The bar that levels a rover's body turns on a pin that hangs from the body, and this part must hold the pin upright. The rods pull the pin with 1.1 kN fore and aft, 27 mm below the top of a 2 mm floor.

Datum: centre line of the floor's top, below the rocker axis; y runs aft. The pin's 20 mm stem stands at y 205. A bulkhead's aft face is at y 70, with M4 screws at x ±104, 10.5 mm up. The rear panel ends at y 392, and its 20 mm flange, 2 mm thick, lies on the floor. A battery, 210 × 95 mm, stands on the floor at y 140 and drops in from above; its clamp needs M5 threads at x ±122. The floor has holes for M5 screws from below at (±32, 195), (±104, 195) and (±65, 381); the last pair passes through the rear panel's flange too. Keep clear of board posts at (±38, 211), (±85, 240), (±85, 300) and (0, 300), and of a contactor 60 × 38 mm at y 331. Height: 20 mm at most. One a year.

1.1 kN at 27 mm puts about 30 N m into the floor, and 2 mm sheet would flex and let the pin lean. I lead that moment to the upright walls instead, so the floor takes shear only.

The part is a frame milled from 15 mm 6061 plate. A 14 mm cross beam behind the battery carries the pin's seat, with a hub round it. Two 7 mm ribs run forward past the battery to 17 mm feet, tapped for the bulkhead's screws. Two more splay aft between posts and contactor to the rear panel; their ends are relieved 2 mm to lie on its flange. The frame also locates the battery in a 211 × 96 mm pocket, whose 2 mm chamfer guides it down. The pin's hole is reamed for a press fit, with a chamfered mouth. Inner corners have 5.5 mm radii for the cutter.

The model, in build123d:

```python
"""Keel plate."""

from functools import cache
from math import acos, atan2, cos, degrees, hypot, radians, sin, tan
from build123d import *

LEAD_IN = 0.5
CORNER_R = 5.5
BAR_STEM = 20
BAR_Y = 205
BODY_W = 440
BODY_REAR = 392
SHEET = 2
FLANGE = 20
FLANGE_HOLE = 11
BULKHEAD_Y = 70
BATTERY = (210, 95, 85)
BATTERY_Y = 140
CLAMP_X = 122
POCKET = (BATTERY[0] + 1, BATTERY[1] + 1)
POCKET_LEAD = 2
KEEL_T, KEEL_RIB, KEEL_BEAM, KEEL_HUB, KEEL_FOOT, KEEL_PAD = 15, 7, 14, 17, 17, 13
KEEL_X, KEEL_ROOT_X, KEEL_TAIL_X, KEEL_END_H = 104, 14, 65, 12.5
KEEL_BEAM_Y = BATTERY_Y + (POCKET[1] + KEEL_BEAM) / 2
KEEL_TAILS = [(s * KEEL_TAIL_X, BODY_REAR - FLANGE_HOLE) for s in (1, -1)]
KEEL_SCREWS = [*((s * x, KEEL_BEAM_Y) for s in (1, -1) for x in (32, KEEL_X)), *KEEL_TAILS]
PITCH = {2: 0.4, 3: 0.5, 4: 0.7, 5: 0.8, 6: 1, 8: 1.25}
Y = Vector(0, 1, 0)
Z = Vector(0, 0, 1)
ON, UNDER = (Align.CENTER, Align.CENTER, Align.MIN), (Align.CENTER, Align.CENTER, Align.MAX)
SIDES = (1, -1)


def at(x, y, z, out=Z, across=None):
    """A place whose z points out of the face that it lies on."""
    return Location(Plane((x, y, z), x_dir=across, z_dir=out))


def half_section(*points):
    """The outline of a turned piece from (diameter, z) corners; a third number is that corner's chamfer."""
    spots, outline = [Vector(p[0] / 2, p[1]) for p in points], []
    for k, p in enumerate(points):
        neighbours = (spots[k - 1], spots[(k + 1) % len(spots)])
        outline += [spots[k] + (n - spots[k]).normalized() * p[2] for n in neighbours] if len(p) > 2 else [spots[k]]
    return Plane.XZ * Face(Wire.make_polygon(outline))


def belt(*circles):
    """The face inside a belt laid anticlockwise round (x, y, radius) circles."""
    pairs = list(zip(circles, circles[1:] + circles[:1]))
    normals = [atan2(b[1] - a[1], b[0] - a[0]) - acos((a[2] - b[2]) / hypot(b[0] - a[0], b[1] - a[1])) for a, b in pairs]
    on = lambda c, angle: (c[0] + c[2] * cos(angle), c[1] + c[2] * sin(angle))
    edges = []
    for (a, b), here, ahead in zip(pairs, normals, normals[1:] + normals[:1]):
        wrap = radians(degrees(ahead - here) % 360)
        edges += [Edge.make_line(on(a, here), on(b, here)), Edge.make_three_point_arc(on(b, here), on(b, here + wrap / 2), on(b, ahead))]
    return Face(Wire(edges))


def rounded(points, radius):
    """A polygon with all its corners rounded."""
    with BuildSketch() as shape:
        Polygon(*points, align=None)
        fillet(shape.vertices(), radius)
    return shape.sketch


def near(builder, *spots):
    """The corners of a sketch that lie nearest to those spots."""
    return [builder.vertices().sort_by_distance(Vector(spot))[0] for spot in spots]


def holes(spots, d):
    """Round holes in the sketch at hand."""
    with Locations(*spots):
        Circle(d / 2, mode=Mode.SUBTRACT)


def tapped(places, d, depth):
    """Blind threads: the core hole goes three pitches deeper and ends in the drill's point."""
    core, floor = round(d - PITCH[d], 1), -depth - 3 * PITCH[d]
    section = half_section((0, 0), (d, 0), (d, -depth), (core, -depth), (core, floor), (0, floor - core / 2 * tan(radians(20))))
    with Locations(*places):
        add(Solid.revolve(section, 360, Axis.Z), mode=Mode.SUBTRACT)


def lead_ins(d, *places):
    """Chamfers the mouths of a bore."""
    with Locations(*places):
        Cone(d / 2 - LEAD_IN, d / 2 + LEAD_IN, 2 * LEAD_IN, align=UNDER, mode=Mode.SUBTRACT)


KEEL_ENDS = [at(s * KEEL_X, BULKHEAD_Y, KEEL_END_H - SHEET, -Y) for s in SIDES]


@cache
def make_keel_plate():
    """Carries the differential's pin on a cross beam. Two ribs lead its moment forward round the battery to the bulkhead,
    and two aft to the rear panel, so the floor takes shear only. The battery slides down the pocket's chamfer"""
    side, back, slant = POCKET[0] / 2 + KEEL_RIB, KEEL_BEAM_Y + KEEL_BEAM / 2, (KEEL_TAIL_X - KEEL_ROOT_X) / (KEEL_TAILS[0][1] - KEEL_BEAM_Y)
    crotch = [(KEEL_ROOT_X, KEEL_BEAM_Y), (KEEL_ROOT_X + slant * (BAR_Y + KEEL_HUB - KEEL_BEAM_Y), BAR_Y + KEEL_HUB)]
    with BuildPart() as keel:
        with BuildSketch() as outline:
            add(rounded([(-side, BULKHEAD_Y), (side, BULKHEAD_Y), (side, back), (-side, back)], 2))
            with Locations((0, BATTERY_Y)):
                SlotCenterToCenter(2 * CLAMP_X, KEEL_PAD)
            Polygon(*crotch, *((-x, y) for x, y in crotch[::-1]), align=None)
            for s, (x, y) in zip(SIDES, KEEL_TAILS):
                add(belt((s * KEEL_ROOT_X, KEEL_BEAM_Y, KEEL_RIB / 2), (x, y, KEEL_RIB / 2)))
                with Locations((x, y)):
                    Circle(KEEL_PAD / 2)
                nooks = [(side, BATTERY_Y - KEEL_PAD / 2), (side, BATTERY_Y + KEEL_PAD / 2), (KEEL_ROOT_X + KEEL_RIB, back), crotch[1], (KEEL_TAIL_X - 5, y - 4), (KEEL_TAIL_X + 2, y - 6)]
                fillet(near(outline, *((s * u, v) for u, v in nooks)), CORNER_R)
            with Locations((0, BATTERY_Y)):
                RectangleRounded(*POCKET, CORNER_R, mode=Mode.SUBTRACT)
                Rectangle(2 * (side - KEEL_FOOT), POCKET[1], align=(Align.CENTER, Align.MAX), mode=Mode.SUBTRACT)
            holes([(0, BAR_Y)], BAR_STEM)
            holes([*KEEL_SCREWS, *((s * CLAMP_X, BATTERY_Y) for s in SIDES)], 5)
        extrude(amount=KEEL_T)
        with BuildSketch(Plane((0, BATTERY_Y, KEEL_T))):
            RectangleRounded(*(length + 2 * POCKET_LEAD for length in POCKET), CORNER_R + POCKET_LEAD)
        with BuildSketch(Plane((0, BATTERY_Y, KEEL_T - POCKET_LEAD))):
            RectangleRounded(*POCKET, CORNER_R)
        loft(mode=Mode.SUBTRACT)
        with Locations((0, BODY_REAR, 0)):
            Box(BODY_W, 2 * (FLANGE + 2), SHEET, align=ON, mode=Mode.SUBTRACT)  # the tails lie on the rear panel's flange
        lead_ins(BAR_STEM, Pos(0, BAR_Y, KEEL_T))
        tapped(KEEL_ENDS, 4, 9)
    return keel.part


result = make_keel_plate()
```
